Please design the axle of a prosthetic knee. All positions are from its middle.

The swinging head has a 14 mm bore, 51.8 mm wide, and must turn with the axle; an M5 set screw reaches it at the middle. On each side a needle bearing, 14 mm bore and 12 mm wide, is centred at 33.3 mm, and its needles run directly on the axle. Beyond it the fixed housing has a lip ending at 40.2 mm. A 0.5 mm washer and a screw with an M10 × 1 thread, 11.5 mm long under its head, close each end and keep the axle from wandering.

Design for 3.2 kN on each bearing, repeated. Sweat and drips can get in. Weight counts, as the wearer swings it. The run is 1,500 a year.

Needles running on the axle call for a hard, ground surface, and sweat for stainless steel. I turn it from 420, harden it to about 55 HRC and grind it to 13.99 mm.

At 81.8 mm long it leaves 0.2 mm of play at each washer, 0.4 mm in all. Both ends are tapped M10 × 1, 13 mm deep.

To save weight, the 9 mm bore widens to 11.2 mm on each side, between 4.5 and 29 mm from the middle with 2 mm ramps. That section has 158 mm³. With 3.2 kN on a 9 mm arm, from the bearing's middle to just inside the head, it sees 182 MPa, which hardened 420 bears in fatigue. The taps run out into the same recess.

The middle keeps its thicker wall under the set screw, which bears on a flat 8 mm long and so locks the axle to the head.

CAD program (build123d, mm):

```python
"""Axle."""

from build123d import *

FINE = 1  # pitch of the M10 threads
AXLE_D, AXLE_L, AXLE_THREAD, AXLE_THREAD_L, AXLE_FLAT, AXLE_FLAT_W = 14, 81.8, 10, 13, 6.6, 8
AXLE_GROUND = AXLE_D - 0.01
AXLE_RECESS_D, AXLE_RECESS, AXLE_RECESS_RAMP = 11.2, (4.5, 29), 2  # it is bored out inside the hub, from beside the set screw to each thread


def outline(*corners, plane=Plane.XZ):
    """A closed sketch through corners; a third number reaches that corner by an arc of this radius."""
    with BuildSketch(plane) as sketch:
        with BuildLine():
            for a, b in zip(corners, corners[1:] + corners[:1]):
                if len(b) == 3:
                    RadiusArc(a[:2], b[:2], b[2])
                else:
                    Line(a[:2], b)
        make_face()
    return sketch.sketch


def rod(d, z0, z1, at=(0, 0)):
    return Solid.make_cylinder(d / 2, z1 - z0, Plane((*at, z0)))


def block(x, y, z):
    """A box between three pairs of bounds."""
    return Solid.make_box(*(abs(b - a) for a, b in (x, y, z)), Plane((min(x), min(y), min(z))))


def axle_recess(s):
    """The four corners of the recess in the axle's bore on that side, from the thread inward."""
    (inner, outer), bore, wide = AXLE_RECESS, (AXLE_THREAD - FINE) / 2, AXLE_RECESS_D / 2
    return (bore, s * outer), (wide, s * (outer - AXLE_RECESS_RAMP)), (wide, s * (inner + AXLE_RECESS_RAMP)), (bore, s * inner)


r, half, bore = AXLE_GROUND / 2, AXLE_L / 2, (AXLE_THREAD - FINE) / 2
with BuildPart() as axle:
    revolve(outline((bore, -half), (r - 0.3, -half), (r, 0.3 - half), (r, half - 0.3), (r - 0.3, half), (bore, half), *axle_recess(1), *axle_recess(-1)[::-1]), Axis.Z)
    add([rod(AXLE_THREAD, -half, AXLE_THREAD_L - half), rod(AXLE_THREAD, half - AXLE_THREAD_L, half)], mode=Mode.SUBTRACT)
    add(block((AXLE_FLAT, AXLE_D), (-r, r), (-AXLE_FLAT_W / 2, AXLE_FLAT_W / 2)), mode=Mode.SUBTRACT)

result = axle.part
```
